A long inner shaft carries the drive for a robot's tool rotation through the forearm, inside another rotating shaft. From its rear end face:

- ball bearing, 10 mm bore, 0 to 6
- driven gear, 12 mm bore, 6 to 28, keyed 4 × 4 × 16 at 17, fitted by hand once the shaft is in place, before the rear bearing
- lip seal for a 14 mm shaft, 30 to 34
- outer shaft with a 16 mm bore, 34 to 612
- output pinion, 12 mm bore and 30 mm across, 614 to 628, keyed 4 × 4 × 10 at 621, no play allowed
- ball bearing, 10 mm bore, 628 to 634

The shaft enters from the front. The motor can put 8.3 N m on it, and it runs at up to 3,100 rpm. The gearing after it is 50:1, and twist shows as error at the tool. 300 a year.

Whirling decides the diameter, not strength. A 14 mm steel shaft on bearings 628 mm apart has its first critical speed near 4,300 rpm, 1.4 times the running speed. A 12 mm shaft would come down to about 3,700. Anything thicker than 14 would crowd the 16 mm bore.

At 8.3 N m the 14 mm length twists by 0.016 rad, which the 50:1 gearing cuts to 0.3 mrad at the tool. Stress in the 12 mm ends is about 25 MPa before the key seats.

I use ground 42CrMo4 bar and turn only the ends. The long middle keeps its ground size, and the seal runs on it. As bought, the bar is too soft for the lip, and its grinding can leave a spiral that pumps oil. The band from 29 to 35 is therefore induction-hardened to at least 45 HRC and then plunge-ground.

The shoulder at 28 has only a 0.4 mm chamfer, which leaves a 13.2 mm edge. The seal's free lip is about 13 mm and can be cut there. A chamfer deep enough for the lip would take away the face that the gear stands against. The shaft therefore goes in with a fitting sleeve over the rear gear seat, pushed up to the shoulder, 12.1 mm inside and 14.2 mm outside with a tapered nose, which is then drawn off to the rear.

The rear gear seat is 0.02 mm under 12, so the gear slides on by hand once the shaft is in place. The front seat is 0.03 mm over, so the pinion is pressed on and has no play. Both bearing journals are light press fits. The key seats are milled with round ends, so the keys cannot creep.

The part in OpenSCAD (millimetres):

```openscad
// Turn shaft. Z runs forward along it, and its rear end face is at z = 174.

$fn = 96;

FOREARM_LENGTH = 960;
TIGHT = 0.03;  // go onto a pressed shaft
K5 = 0.01;     // and onto a bearing's journal
SNUG = 0.02;

BEARING_WALL = 180;
REAR_TEETH = [188, 202];
FORK_BACK = -194;  // from the wrist centre
TUBE_END = FOREARM_LENGTH + FORK_BACK;

// DIN 6885 A, square: width, length, sunk
KEY_4 = [4, 16, 2.5];
KEY_4_SHORT = [4, 10, 2.5];

TURN_TEETH = [TUBE_END + 22, TUBE_END + 35];
WRIST_FLOOR = TUBE_END + 36;

REAR_END = BEARING_WALL - 6;
FRONT_END = WRIST_FLOOR + 6;

JOURNAL = 10 + K5;
REAR_SEAT = 12 - SNUG;
BODY = 14;
FRONT_SEAT = 12 + TIGHT;

END_CHAMFER = 0.5;
STEP_CHAMFER = 0.4;

// From z = 203 to 209, under the seal, induction-hardened to at least 45 HRC and then plunge-ground.
// The seal's lip passes the shoulder at z = 202 on a fitting sleeve
module turn_shaft() {
    rotate_extrude()
        polygon([
            [0, REAR_END],
            [JOURNAL / 2 - END_CHAMFER, REAR_END],
            [JOURNAL / 2, REAR_END + END_CHAMFER],
            [JOURNAL / 2, BEARING_WALL],
            [REAR_SEAT / 2 - STEP_CHAMFER, BEARING_WALL],
            [REAR_SEAT / 2, BEARING_WALL + STEP_CHAMFER],
            [REAR_SEAT / 2, REAR_TEETH[1]],
            [BODY / 2 - STEP_CHAMFER, REAR_TEETH[1]],
            [BODY / 2, REAR_TEETH[1] + STEP_CHAMFER],
            [BODY / 2, TURN_TEETH[0] - STEP_CHAMFER],
            [BODY / 2 - STEP_CHAMFER, TURN_TEETH[0]],
            [FRONT_SEAT / 2, TURN_TEETH[0]],
            [FRONT_SEAT / 2, WRIST_FLOOR - STEP_CHAMFER],
            [FRONT_SEAT / 2 - STEP_CHAMFER, WRIST_FLOOR],
            [JOURNAL / 2, WRIST_FLOOR],
            [JOURNAL / 2, FRONT_END - END_CHAMFER],
            [JOURNAL / 2 - END_CHAMFER, FRONT_END],
            [0, FRONT_END]
        ]);
}

// Round-ended seat, cut into the +X side of the shaft and centred on z
module key_seat(key, shaft, z) {
    width = key[0];
    length = key[1];
    sunk = key[2];

    translate([shaft / 2 - sunk, 0, z])
        rotate([0, 90, 0])
            linear_extrude(height = sunk + 1)
                hull()
                    for (side = [-1, 1])
                        translate([side * (length - width) / 2, 0])
                            circle(d = width);
}

difference() {
    turn_shaft();
    key_seat(KEY_4, 12, 191);
    key_seat(KEY_4_SHORT, 12, TURN_TEETH[0] + 7);
}
```
